One bracket should hold everything in the nose of a camera quadcopter, so it can be built on the bench. Datum: centre of its base's underside, z toward the tip. The nose's inside radius is 24.8 mm at z 0 and 17.5 at z 18.7.

It screws up against two bosses at y ±19.5, z 2, M2. The camera is 19 wide and tilts about a y axis at x 3.5, z 18.7, on M2 side screws with rubber washers under their heads; its lens neck, 11.6 across, must stop at 72 degrees toward −x. A transmitter, 26 square with M2 holes on a 20 mm square, hangs with its board's top at z −3.5; its cooling fins, 12 x 11 mm, rise to z 0.5 and need air. A satellite module faces +x on a 10 mm foam pad at z −11.5. A USB board on M2 screws faces −x, at y 3.5 and −4, z −7.5, and takes a 20 N push upward. 300 a year.

Four units face four ways, so the bracket has faces on all sides. I sinter it in nylon; a mould for this shape would need several slides.

The base is 2 mm thick with a 16 x 13 mm opening, through which the transmitter's fins breathe. Two tongues reach the nose's bosses. Four bosses, 3.5 mm long with brass M2 inserts, hang the transmitter at its height.

Two cheeks, 2 mm thick and 19 mm apart, clamp the camera. They are thin enough to give as the screws tighten, and the rubber washers keep the friction even, so a finger can turn the lens and it stays put. A small post catches the lens neck at 72 degrees, so the stop doesn't rely on the nose's window.

Below the base hang two aprons. The one at +x is a plain 2 mm wall, enough for a taped-on module. The one at −x is 4 mm thick, to hold the inserts for the USB board, whose screws take the push of the plug.

That push also sets the tongues' thickness. It acts 20 mm from the line of the nose's two screws, so it twists each tongue with 20 x 20 / 2 = 200 N mm. At the base's 2 mm that would be about 35 MPa of shear in a section of 5.4 x 2 mm, where sintered nylon yields near 28. So the tongues are thickened downward to 4 mm, from the opening's edge to their tips, which brings the shear to about 10 MPa and leaves 1.5 mm above the transmitter's board. The screws into the nose are M2 x 8: 4 mm in the tongue and 4 in the boss.

The model, in build123d:

```python
"""Camera cradle."""

from build123d import *

UP = (Align.CENTER, Align.CENTER, Align.MIN)
DOWN = (Align.CENTER, Align.CENTER, Align.MAX)
M2_CLEAR = 2.4
CAMERA_W = 19
CAMERA_X, CAMERA_Z, CAMERA_TILT = 3.5, 41.7, 35
CAMERA_RANGE = (-28, 37)  # from that tilt back to the window's end, and on to the cradle's stop
LENS_NECK_R = 5.8
CRADLE_Z, CRADLE_T, CRADLE_SCREW_Y, CHEEK_T = 23, 2, 19.5, 2
TONGUE_T = 4  # the push of the USB plug twists the tongues
VTX_W = 26
VTX_PITCH = 20
VTX_GAP = 3.5
APRON_X = 15.5
APRON_Z = 11.5
USB_BOARD = (14, 18)
USB_Y, USB_HOLES = -2.5, [(4, 6), (4, -1.5)]  # M2
FOAM_W = 10
INSERT_L = 4


def square(half_x, half_y):
    return [(half_x, half_y), (-half_x, half_y), (-half_x, -half_y), (half_x, -half_y)]


VTX_HOLES = square(VTX_PITCH / 2, VTX_PITCH / 2)
USB_IN_NOSE = Pos(CRADLE_T - APRON_X - INSERT_L, USB_Y, APRON_Z) * Rot(0, -90, 0)

pivot = CAMERA_Z - CRADLE_Z
stop = (Pos(CAMERA_X, 0, pivot) * Rot(0, -CAMERA_TILT - CAMERA_RANGE[1], 0) * Pos(-LENS_NECK_R, 0, 13)).position
with BuildPart() as cradle:
    with BuildSketch():
        RectangleRounded(VTX_W, VTX_W, 3)
        SlotCenterToCenter(2 * CRADLE_SCREW_Y, 5.4, rotation=90)
        Rectangle(2 * APRON_X, FOAM_W + 2)
        RectangleRounded(16, 13, 3, mode=Mode.SUBTRACT)  # cooling air passes to the transmitter
    extrude(amount=CRADLE_T)
    with BuildSketch():  # the tongues reach further down, from the opening's edge to their tips
        SlotCenterToCenter(2 * CRADLE_SCREW_Y, 5.4, rotation=90)
        Rectangle(16, 13, mode=Mode.SUBTRACT)
    extrude(amount=CRADLE_T - TONGUE_T)
    for side in (1, -1):  # the cheeks that clamp the camera
        with BuildSketch(Plane.XZ.offset(side * CAMERA_W / 2)):
            with Locations((CAMERA_X, pivot)):
                Circle(3.2)
            Polygon((-6, CRADLE_T), (8, CRADLE_T), (CAMERA_X + 3.2, pivot), (CAMERA_X - 3.2, pivot), align=None)
            with Locations((CAMERA_X, pivot)):
                Circle(M2_CLEAR / 2 - 0.1, mode=Mode.SUBTRACT)
        extrude(amount=side * CHEEK_T)
    with Locations((stop.X, 0)):  # the lens rests on this post at its full tilt
        Box(2.4, 6, stop.Z, align=(Align.MAX, Align.CENTER, Align.MIN))
    with Locations((APRON_X, 0)):  # apron for the satellite module
        Box(CRADLE_T, FOAM_W + 2, CRADLE_Z - APRON_Z + FOAM_W / 2 + 1, align=(Align.MAX, Align.CENTER, Align.MAX))
    with Locations((CRADLE_T - APRON_X, 0, CRADLE_T)):  # apron for the USB adapter, which bears on its lower part
        Box(INSERT_L, USB_BOARD[1] - 4, CRADLE_Z - APRON_Z + USB_BOARD[0] / 2, align=(Align.MAX, Align.CENTER, Align.MAX))
    with Locations(*[Pos(0, 0, -CRADLE_Z) * USB_IN_NOSE * Pos(x, y) for x, y in USB_HOLES]):
        Cylinder(1.5, INSERT_L, align=DOWN, mode=Mode.SUBTRACT)  # M2 inserts
    with Locations(*VTX_HOLES):  # bosses for the transmitter
        Cylinder(3, VTX_GAP, align=DOWN)
    with Locations(*[(x, y, -VTX_GAP) for x, y in VTX_HOLES]):
        Cylinder(1.5, VTX_GAP + CRADLE_T, align=UP, mode=Mode.SUBTRACT)  # M2 inserts
    with Locations((0, CRADLE_SCREW_Y, CRADLE_T), (0, -CRADLE_SCREW_Y, CRADLE_T)):  # M2 x 8 screws into the nose
        Cylinder(M2_CLEAR / 2, TONGUE_T, align=DOWN, mode=Mode.SUBTRACT)

result = cradle.part
```
